A short shaft carries a bevel wheel and a spur gear side by side and passes the drive from one to the other. It belongs to a pipe crawler that sells 200 a year with two such shafts, so 400 are needed.

Stations count from the crawler's centre plane:
- 6900 bearings (10 × 22 × 6) at 0.5 to 6.5 mm and 45 to 51 mm
- bevel wheel, 15 mm bore, 17 to 32.5 mm, pushed outwards by its teeth
- spur gear, 15 mm bore with a 0.4 mm chamfer at both ends, 32.5 to 44.5 mm
- a 10 × 16 × 0.5 mm shim between gear and outer bearing

Both gears have keyways for a 5 × 5 mm key. Torque is 10 N m, with peaks of 20. At the peak the bearings carry up to 670 N each. It runs in grease.

Since the two gears touch, one 25 mm key can run through both and pass the torque directly. The keyway is 5 mm wide and 3 mm deep. With the gear's chamfers at 0.2 mm, as asked for below, about 8.5 mm of the key's straight length lies in the spur gear, so the 20 N m peak gives 20,000 / 7.5 / (8.5 × 2) = 157 MPa on the key's side. This calls for a strong steel: 42CrMo4, turned, with ground journals and an oil film against rust.

The gear seat is 14.97 mm, a sliding fit. A 19 mm collar ends at 17 mm and locates the bevel wheel. Towards the inner bearing it narrows to 13 mm, so that it touches only the inner ring.

The journals are ground to k5, 10.001 to 10.007 mm, for a light press, and drawn at the middle, 10.004 mm, where they grip the bearings by 4 to 12 µm. A journal of 10.01 mm is too tight: it grips by 10 to 18 µm and can take up all their play. At the outer step, 670 N × 3.7 mm gives 2.5 N m, or 25 MPa in the 10 mm section. The seat stops 0.2 mm inside the gear's face, so the shim clamps the gear and not the shaft. But with a 0.4 mm chamfer the gear's bore is 15.8 mm wide at its mouth, so the 16 mm shim holds it on a ring only 0.1 mm wide, which also takes the bevel wheel's thrust. The gear's designer is therefore asked for chamfers of 0.2 mm, which make the ring 0.3 mm wide. They are asked for at both ends, so that the gear can go on either way round. The shaft suits them as it is.

The part in OpenSCAD (millimetres):

```openscad
// Cross shaft. z counts from the crawler's centre plane.

$fn = 96;
eps = 0.01;

KEY = 5;
SHAFT_KEYWAY = 3;
B6900 = [10, 22, 6];
SLIP = 0.03;
K5 = 0.004;  // added to a ground bearing seat: the middle of k5
CORE_X = 45;
WEB_X = 6.5;
GEAR_WALL_X = 32;
GEAR_W = 8;
GEAR_BOSS_H = 2;
GEAR_L = GEAR_W + 2 * GEAR_BOSS_H;
GEAR_X = GEAR_WALL_X + 0.5;
GEAR_BORE = 15;
CROSS_KEY_L = 25;
MOTOR_OFFSET = 4;
BEVEL_FRONT = 13;

CROSS_KEY_X = GEAR_X + GEAR_L - 0.8 - CROSS_KEY_L / 2;  // one key runs through bevel wheel and gear

journal = B6900[0] + K5;
seat = GEAR_BORE - SLIP;
collar = MOTOR_OFFSET + BEVEL_FRONT;
start = WEB_X - B6900[2];
end = CORE_X + B6900[2];
seat_end = GEAR_X + GEAR_L - 0.2;
journal_chamfer = 0.4;
seat_chamfer = 0.2;

// A round-ended keyway in the +x side of a shaft, centred at height z.
module shaft_keyway(d, length, z) {
    hull()
        for (s = [-1, 1])
            translate([d / 2 - SHAFT_KEYWAY, 0, z + s * (length - KEY) / 2])
                rotate([0, 90, 0])
                    cylinder(d = KEY, h = SHAFT_KEYWAY + eps);
}

difference() {
    rotate_extrude()
        polygon([
            [0, start],
            [journal / 2 - journal_chamfer, start],
            [journal / 2, start + journal_chamfer],
            [journal / 2, WEB_X],
            [13 / 2, WEB_X],
            [13 / 2, WEB_X + 1.5],
            [19 / 2, WEB_X + 4.5],
            [19 / 2, collar],
            [seat / 2, collar],
            [seat / 2, seat_end - seat_chamfer],
            [seat / 2 - seat_chamfer, seat_end],
            [journal / 2, seat_end],
            [journal / 2, end - journal_chamfer],
            [journal / 2 - journal_chamfer, end],
            [0, end]
        ]);
    shaft_keyway(GEAR_BORE, CROSS_KEY_L, CROSS_KEY_X);
}
```
